Background: a 6.35 mm thermocouple stem leaves a vacuum shaft through an O-ring. One small piece on the air side must shut the O-ring's room and grip the stem when a nut is tightened.

Requirements, measured outward from the shaft's end face:
- The O-ring, 6.07 x 1.78 mm, lies in a gland 9 mm across and 3.3 mm deep. It may fill at most 85% of its room, and that room must not change with nut torque.
- The shaft's end face is a flat ring from 9.6 to 10.56 mm across.
- The surrounding thread leaves 10.9 mm clear.
- The nut pushes with about 200 N through an internal cone: 8.8 mm mouth, 20° a side, narrowing to 6.6 mm over 3 mm.
- Air pushes the stem inward with 3.2 N.
- The stem is changed in service and must not be scored or stay jammed.
- Bakeout reaches 150 °C.

PEEK grips a metal stem without scoring it and survives 150 °C, though it softens there, so the nut may need retightening after a bakeout. The piece is turned from rod in one chucking and then slit.

Three steps do three jobs. The nose, 8.9 mm across and 1 mm long, enters the gland and leaves the O-ring 2.3 mm, which it fills to about 84%. The 10.6 mm collar lands on the shaft's end, so more torque can't squeeze the ring further.

The cone matches the nut's 20° a side, steep enough to let go when the nut is slackened. It starts at 9.4 mm, so the nut's 8.8 mm mouth stops about 0.8 mm short of the collar and all its push goes into the cone.

The bore is 6.4 mm, 0.05 over the stem. One slit, 0.8 mm wide and through the full length, lets it close that clearance easily.

CAD program (build123d, mm):

```python
"""Ferrule."""

from math import radians, tan
from build123d import *

STEM_D = 6.35  # the machine's 1/4 inch thermocouple stem
GLAND_D = 9
FERRULE_BORE, SLIT_W = STEM_D + 0.05, 0.8
NOSE_D, NOSE_L = GLAND_D - 0.1, 1
STOP_D, STOP_L = 10.6, 1  # the ferrule's collar, which bears on the shaft's end
CONE_D, CONE_L, CONE_ANGLE = 9.4, 2.5, 20  # too steep to lock itself
TAPER = 2 * tan(radians(CONE_ANGLE))
UP = (Align.CENTER, Align.CENTER, Align.MIN)
DOWN = (Align.CENTER, Align.CENTER, Align.MAX)

with BuildPart() as ferrule:
    Cylinder(NOSE_D / 2, NOSE_L, align=DOWN)
    Cylinder(STOP_D / 2, STOP_L, align=UP)
    with Locations((0, 0, STOP_L)):
        Cone(CONE_D / 2, (CONE_D - TAPER * CONE_L) / 2, CONE_L, align=UP)
    Hole(FERRULE_BORE / 2)
    Box(STOP_D, SLIT_W, STOP_D, align=(Align.MIN, Align.CENTER, Align.CENTER), mode=Mode.SUBTRACT)

result = ferrule.part
```
